Fixed axle for a belt's back roller in a gripper. It must also set the belt's tension after the housing is closed. Heights are from the housing's floor.

- Roller: two bearings of 15 mm bore, 21 mm over both, with their inner rings 0.5 mm above the floor.
- Floor: a 7 mm seat, 2 mm deep, with an M4 thread below it. Its centre is 0.5 mm further from the belt than the roller's nominal centre, and 0.87 mm to one side.
- Cover plate: 21.8 mm up, with a 10 mm access hole over the seat. It gives no support.
- Adjustment: at least 0.4 mm into the belt and 1.2 mm away from it, then locked.
- Load: 1,180 N sideways at 11 mm height, if a jaw is blocked.
- 5 to 90 °C, 900 a year.

The only way in is a 10 mm hole, so adjusting and locking must share one axis. I make the axle eccentric. A 7 mm foot, 1 mm off centre, turns in the floor's seat and moves the roller up to 0.5 mm into the belt or 1.5 mm out of it.

An 8 mm hexagon socket on the foot's axis takes the key that turns it. The M4 screw sits in an 8.2 mm cup below the socket and clamps the axle to the floor.

The journal is 14.99 mm for the bearings, above a 17 mm shoulder that touches only the lower one's inner ring. The axle stands free, so the screw resists tipping: 1,180 × 11 / 7.5 = 1.7 kN of clamp at the shortest lever, or about 200 MPa in an M4 screw.

It is turned from free-cutting steel. The foot and the screw's hole are then milled, and the socket is broached.

The part in build123d (millimetres):

```python
"""Roller axle. A hexagon key turns it through the cover plate, and swings the roller into the belt; its screw then clamps it to the floor."""

from math import cos, radians, sin, sqrt, tan
from build123d import *

OUTER_D = 229.5
ARMS = (90, 210, 330)
TIP_HALF = 33
ARM_HALF = 45
FLANK_R = 100
TIP = sqrt((OUTER_D / 2) ** 2 - TIP_HALF ** 2)
FLAT = TIP * cos(radians(60)) + TIP_HALF * sin(radians(60))
FLANK_CENTRE = (ARM_HALF + FLANK_R) / sin(radians(60))
LEAD = 0.3
DRILL_POINT = 140
SEAL_SLOPE = 30
CLEAR = {2.5: 2.9, 3: 3.4, 4: 4.5, 6: 6.6}
SLIP = 0.04
END_PLAY = 0.1
BEARING = (15, 24, 5)
WHEEL_W = 21
WHEEL_LIFT = 0.5
SHOULDER_D = 17
JOURNAL_D = BEARING[0] - 0.01
ECCENTRIC, ECCENTRIC_ANGLE = 1, 60  # as drawn, a roller can still go 0.5 into the belt or 1.5 out of it
AXLE_FOOT = (7, 2)
AXLE_CUP = (8.2, 9.3)
AXLE_SOCKET = (8, 4.5)


def turned(angle, x, y=0):
    """A point of the arm or flank at that angle."""
    return x * cos(radians(angle)) - y * sin(radians(angle)), x * sin(radians(angle)) + y * cos(radians(angle))


def from_above(z, points=((0, 0),)):
    return Locations(*[Pos(x, y, z) for x, y in points])


OFF_CENTRE = turned(ECCENTRIC_ANGLE, ECCENTRIC)


def point_of(d):
    return d / 2 / tan(radians(DRILL_POINT / 2))


def run_of(rise, slope=SEAL_SLOPE):
    """The length of a lead-in of that size and angle."""
    return rise / tan(radians(slope))


class Bore(BasePartObject):
    """A stepped hole: (diameter, depth) from the mouth down, with a lead-in, ending flat or in the drill's point."""

    def __init__(self, *steps, lead=0, slope=45, point=False, above=0):
        r = steps[0][0] / 2
        outline, top = [(0, above), (r + lead, above)] + [(r + lead, 0)] * bool(above and lead), run_of(lead, slope)
        for k, (d, depth) in enumerate(steps):
            outline += [(d / 2, -top)] * bool(k or lead) + [(d / 2, -depth)]
            top = depth
        outline.append((0, -top - point * point_of(steps[-1][0])))
        section = Face(Wire.make_polygon([(x, 0, z) for x, z in outline]))
        super().__init__(Solid.revolve(section, 360, Axis.Z), mode=Mode.SUBTRACT)


def lathe(outline):
    """The half section of a round body about z, from its (diameter, z) outline."""
    with BuildSketch(Plane.XZ) as section:
        Polygon(*[(d / 2, z) for d, z in outline], align=None)
    return section.sketch


def outline():
    centre = FLANK_CENTRE * cos(radians(60))
    knee = (FLAT - ARM_HALF * sin(radians(60))) / cos(radians(60))
    return star_outline([(centre, ARM_HALF), (knee, ARM_HALF), (TIP, TIP_HALF)], FLANK_R)


def star_outline(side, flank_r):
    """Three arms, each with these corners on both sides, and a hollow arc from arm to arm."""
    with BuildSketch() as shape:
        with BuildLine():
            for a in ARMS:
                Polyline(*[turned(a, x, -y) for x, y in side], *[turned(a, x, y) for x, y in side[::-1]])
                RadiusArc(turned(a, *side[0]), turned(a + 120, side[0][0], -side[0][1]), flank_r)
        make_face()
    return shape.sketch


def socket(z, across):
    with BuildSketch(Plane.XY.offset(z)) as hole:
        RegularPolygon(across / 2, 6, major_radius=False)
    return hole.sketch


AXLE_TOP = WHEEL_LIFT + WHEEL_W - END_PLAY
AXLE_FOOT_H = AXLE_FOOT[1] - 2 * END_PLAY


def roller_axle_outline():
    return [(SHOULDER_D, 0), (SHOULDER_D, WHEEL_LIFT), (JOURNAL_D, WHEEL_LIFT), (JOURNAL_D, AXLE_TOP - LEAD), (JOURNAL_D - 2 * LEAD, AXLE_TOP)]


with BuildPart() as axle:
    revolve(lathe([(0, 0), *roller_axle_outline(), (0, AXLE_TOP)]), Axis.Z)
    with BuildSketch():
        with Locations(OFF_CENTRE):
            Circle((AXLE_FOOT[0] - SLIP) / 2)
    extrude(amount=-AXLE_FOOT_H)
    chamfer(axle.edges().group_by(Axis.Z)[0], LEAD)
    with from_above(AXLE_TOP, [OFF_CENTRE]):
        Bore(AXLE_CUP, (CLEAR[4], AXLE_TOP + AXLE_FOOT_H), lead=LEAD)
        add(extrude(socket(0, AXLE_SOCKET[0]), -AXLE_SOCKET[1], mode=Mode.PRIVATE), mode=Mode.SUBTRACT)

result = axle.part
```
